Where a robot's column pivots on its pedestal, cables loop beside the joint. Design the outer cover for the right side. The pivot axis is the origin: x back, y right, z up the column.

The column's side plate has its outer face at y 90, a round end of 75 mm radius about the pivot, and M3 threads at (x, z) −31, ±56; 96, −21; 152, 100; and 85, 100. Cables reach out to y 105. Above z 110.4 the column's own cover continues: front x 57, back x 194, side y 113, wall 3 mm. Its back is crowned to a radius of 270 mm, its corners are rounded by 22 mm in front and 20 mm behind, and its front is open within y ±65. The left cover meets yours at y 0 behind the pivot.

The pedestal's drum, 170 mm across, fills y ±56 and stands still while the column tilts from 10° back to 92° forward; a separate printed lining, 122 mm wide outside, with its top at z 3 and corners of 48 mm radius, closes the arch behind it. Expect knocks from passing people. 20 per year.

The surface has to run from a round drum into a square column, which suits PA12 printed from powder; it is then painted. The wall is 3 mm, like the cover above, and thickens to about 4 mm in the sweep at the back. The outside ends at z 110, 0.4 mm below that cover, with the same back and side. The front corner takes the 22 mm round above, with 19 mm inside to keep the wall: an ellipse of 16 by 20 mm would stand up to 1.9 mm proud of it. The same round runs on along the cover's edge about the pivot. In front the cover runs on to y 58, 7 mm past the edge of the opening above, to close up to the drum.

Round the pivot the cover has a radius of 85 mm, as the drum has, and sweeps back and up in one curve. Its side stands at y 113, which leaves the cables 5 mm of air inside, and about 4 mm at the rounded edge, where their loop is widest. Ahead of x 65 everything within y ±58 is cut away, 2 mm clear of the drum, and an arch in the back lets the pedestal pass as the column tilts. The arch is 0.4 mm larger than the lining all round: at the lining's own size, with no gap, the two printed and painted parts could bind.

Five hollow bosses, 11 mm across, reach in to the side plate and carry knocks straight to it. The screw heads sit deep in them, 4 mm from the plate, so short M3 screws do.

The part in build123d (millimetres):

```python
"""Right heel cover."""

import math
from functools import cache
from build123d import *

Y = Vector(0, 1, 0)
Z = Vector(0, 0, 1)


def both(value):
    return (-value, value)


CLEAR = {3: 3.4, 4: 4.5, 5: 5.5, 6: 6.6, 8: 9}  # clearance holes, ISO 273 medium
SINK = {3: 6.5, 4: 8, 5: 10}  # counterbores for socket heads
WALL = 3  # printed covers
SEAM_GAP = 0.4
DRUM_R = 85
LOWER = (57, 194, 113)
CROWN_R = 270
FRONT_R = 22
BACK_R = 20
SEAM_Z = 110
THROAT_R = 25
NOTCH_HALF = 58
NOTCH_TOP = 0
HEEL_SCREWS = [(-31, 56), (-31, -56), (96, -21), (152, 100), (85, 100)]
CHEEK_Y = 78
CHEEK_T = 12
CHEEK_OUT = CHEEK_Y + CHEEK_T
FOOTED = (Align.CENTER, Align.CENTER, Align.MIN)
CUT = Mode.SUBTRACT


def at_y(y, points):
    return [(x, y, z) for x, z in points]


def facing(points, out):
    return [Plane(origin=point, z_dir=out).location for point in points]


def holes(points, d, depth, out=Z):
    """Holes into a face that looks along out."""
    with Locations(*facing(points, -out)):
        Cylinder(d / 2, depth, align=FOOTED, mode=CUT)


def pegs(points, d, height, out=Z):
    with Locations(*facing(points, out)):
        Cylinder(d / 2, height, align=FOOTED)


def block(xs, ys, zs, mode=Mode.ADD):
    with Locations((min(xs), min(ys), min(zs))):
        Box(*(max(span) - min(span) for span in (xs, ys, zs)), align=(Align.MIN,) * 3, mode=mode)


@cache
def heel_body(inset=0.0):
    """The left half of the heel and a little more: the drum's cheek, which sweeps back and up into the column."""
    front, back, half = LOWER
    corner_y = half - BACK_R
    corner_x = math.sqrt((CROWN_R - BACK_R) ** 2 - corner_y**2) + back - CROWN_R
    rows = [(y, back - CROWN_R + math.sqrt((CROWN_R - inset) ** 2 - y * y)) for y in (-12 - inset, 8, 28, 46, 62, 76, 87, 95)]
    for a in (22, 38, 54, 70, 84):
        r, a = BACK_R - inset, math.radians(a)
        rows.append((corner_y + r * math.sin(a), corner_x + r * math.cos(a)))
    sections, top = [], SEAM_Z + 2 + inset
    throat = Vector(front - THROAT_R, 0, math.sqrt((DRUM_R + THROAT_R) ** 2 - (front - THROAT_R) ** 2))
    for y, rear in rows:
        r = FRONT_R - inset
        edge = r - math.sqrt(r**2 - max(y - half + FRONT_R, 0) ** 2)  # the column's front round, which runs on round the drum's cheek
        drum, shift = DRUM_R - inset - edge, Vector(0, -y, 0)
        sweep = (rear**2 + top**2 - drum**2) / (2 * (rear - drum))
        centre = Vector(rear - sweep, 0, top)
        low, high = -centre.normalized() * drum, throat.normalized() * drum
        a, b, c = Vector(rear, 0, top), Vector(front + inset + edge, 0, throat.Z), Vector(front + inset + edge, 0, top)
        edges = [Edge.make_tangent_arc(a, (0, 0, -1), low), Edge.make_three_point_arc(low, (-drum, 0, 0), high), Edge.make_tangent_arc(b, (0, 0, -1), high), Edge.make_line(b, c), Edge.make_line(c, a)]
        sections.append(Wire(edges).translate(shift))
    return Solid.make_loft(sections)


def heel_notch(grow=0.0):
    """The arch in the back of the heel that clears the pedestal."""
    with BuildSketch(Plane.YZ) as arch:
        with Locations((0, NOTCH_TOP + grow)):
            Rectangle(2 * (NOTCH_HALF + grow), 2 * DRUM_R, align=(Align.CENTER, Align.MAX))
        fillet(arch.vertices().group_by(Axis.Y)[-1], 45 + grow)
    return arch.sketch


def cover_bosses(points, side):
    """Hollow bosses from a column cover's side down to the cheek; the screws' heads lie deep in them."""
    pegs(at_y(side * CHEEK_OUT, points), 11, LOWER[2] - CHEEK_OUT - 2, side * Y)
    holes(at_y(side * CHEEK_OUT, points), CLEAR[3], 30, -side * Y)
    holes(at_y(side * (CHEEK_OUT + 4), points), SINK[3], 30, -side * Y)


@cache
def make_left_heel_cover():
    with BuildPart() as cover:
        add(heel_body())
        block(both(300), (-200, -SEAM_GAP / 2), (-200, SEAM_Z), Mode.INTERSECT)
        add(heel_body(WALL), mode=CUT)
        extrude(heel_notch(WALL + SEAM_GAP), 300, mode=CUT)  # clear of the lining all round
        block((-200, LOWER[0] + 8), both(NOTCH_HALF), both(200), CUT)
        cover_bosses(HEEL_SCREWS, -1)
    return cover.part


with BuildPart() as cover:
    add(mirror(make_left_heel_cover(), Plane.XZ, mode=Mode.PRIVATE))

result = cover.part
```
